Design one cable terminal for all six places in a 225 A panelboard: three phases, two neutrals and earth. It takes one copper or aluminium cable, 6 AWG to 300 kcmil (16 mm), under a bought M18 × 1.5 screw tightened to 31 Nm. That torque must not twist it on its seat.

Measure from the midpoint of its two M6 fixings, which are 11 mm apart across the lug and 10 along it. Seen from the cable screw's side, with the cable below, the right one is farther from the cable. In five places the seat has an edge 27.0 to 27.2 mm toward the cable, rounded by 2 mm, or a slot 6.4 mm wide centred at 30.4. In the sixth, the lug hangs behind a strap on a 5 mm spacer, and the strap has an edge 12.8 mm toward the cable. Two lugs stand side by side at 27.2 mm centres. 12,000 a year.

At 12,000 a year, an extrusion cut into slices gives the whole side profile for one saw cut. 6101-T6 conducts well and is tin plated for copper or aluminium cable.

The slice is 27 mm wide, so two fit at 27.2. The body is 29 mm long and 28 high, with a 17 mm bore for the 16 mm cable. Above the bore 7 mm of metal remains, nearly five pitches of the fine thread.

The tang is 6 mm thick. Beside a fixing hole it has (27 − 6.6) × 6 = 122 mm², or 1.8 A/mm² at 225 A. The holes are staggered, so no section loses both.

A rib under the body, 6 mm wide and 4 high, lies 27.4 mm from the fixings. It has 0.2 to 0.4 mm of play at the seat's edge or in its slot, so the lug can turn 0.8 to 1.7° before one end of the rib, 13.5 mm off the middle, bears there and stops the twist. In the sixth place the body's shoulder does this, 13 mm from the fixings. Two M6 screws at 6 Nm clamp with some 10 kN. With a friction of 0.2, and 7.4 mm from their midpoint, they hold only 10 kN × 0.2 × 7.4 mm = 15 of the 31 Nm, so a lug fitted square would still twist that far, and miss the brief. It must be turned clockwise against its stop before its fixings are tightened; of the two side by side, the left one first. Bore, thread and holes are machined after sawing.

The part in build123d (millimetres):

```python
"""Lug. A slice of extrusion; the cable enters at y = 0, the midpoint of the fixings is at y = 42, and the underside of body and tang at z = 0."""

from math import radians, tan
from build123d import *

SIDES = (-1, 1)
PITCH = {4: 0.7, 5: 0.8, 6: 1, 8: 1.25, 10: 1.5, 18: 1.5}
CORE = {4: 3.3, 5: 4.2, 6: 5, 8: 6.8, 10: 8.5, 18: 16.5}
CLEAR = {4: 4.5, 5: 5.5, 6: 6.6, 8: 9, 10: 11}
TAP_ROOM, DRILL_POINT = 1.6, 140  # pitches of core hole under a blind thread, and the angle at which it ends
LUG_W, LUG_HIGH, LUG_BODY, LUG_LONG, LUG_TANG, LUG_ROUND = 27, 28, 29, 54, 6, 1
LUG_BORE, LUG_BORE_Z, LUG_MOUTH = 17, 12.5, 0.5
TANG_Y = 42
TANG_HOLES = [(s * 5.5, TANG_Y + s * 5) for s in SIDES]
HEEL_Y, HEEL_W, HEEL_HIGH = 11.6, 6, 4  # a rib under it bears on an edge of its strap or plate, and takes the torque of the cable screw
LUG_SCREW = 18
LUG_TAP_DEEP = 20.5  # the drill leaves a round bed under the cable
DOWN = (Align.CENTER, Align.CENTER, Align.MAX)


def across(x=0):
    """The plane of a section (y, z) that is extruded along x."""
    return Plane.YZ.offset(x)


def along(y=0):
    """The plane of a section (x, z) that is extruded along y."""
    return Plane.XZ.offset(-y)


def holes(places, d, plane=Plane.XY, reach=300):
    """Round holes square to the plane, which reach so far to either side of it."""
    with Locations(plane), Locations(*places):
        Cylinder(d / 2, 2 * reach, mode=Mode.SUBTRACT)


def blind_threads(places, d, deep, mouth, point=DRILL_POINT):
    """Holes with a chamfered mouth that are tapped so deep from the places, and drilled a little further."""
    drilled = deep + TAP_ROOM * PITCH[d]
    with Locations(*places):
        CounterSinkHole(d / 2, d / 2 + mouth, deep, 90)
        Cylinder(CORE[d] / 2, drilled, align=DOWN, mode=Mode.SUBTRACT)
        if point < 180:
            with Locations((0, 0, -drilled)):
                Cone(0, CORE[d] / 2, CORE[d] / 2 / tan(radians(point / 2)), align=DOWN, mode=Mode.SUBTRACT)


with BuildPart() as lug:
    with BuildSketch(across()) as section:
        Polygon((0, 0), (LUG_LONG, 0), (LUG_LONG, LUG_TANG), (LUG_BODY, LUG_TANG), (LUG_BODY, LUG_HIGH), (0, LUG_HIGH), align=None)
        fillet(section.vertices(), LUG_ROUND)
        with Locations((HEEL_Y, 0)):
            RectangleRounded(HEEL_W, 2 * HEEL_HIGH, LUG_ROUND)
    extrude(amount=LUG_W / 2, both=True)
    with Locations(along()), Locations((0, LUG_BORE_Z)):
        CounterSinkHole(LUG_BORE / 2, LUG_BORE / 2 + LUG_MOUTH, LUG_BODY + LUG_ROUND, 90)
    blind_threads([(0, LUG_BODY / 2, LUG_HIGH)], LUG_SCREW, LUG_TAP_DEEP, LUG_MOUTH, point=180)
    holes(TANG_HOLES, CLEAR[6])

result = lug.part
```
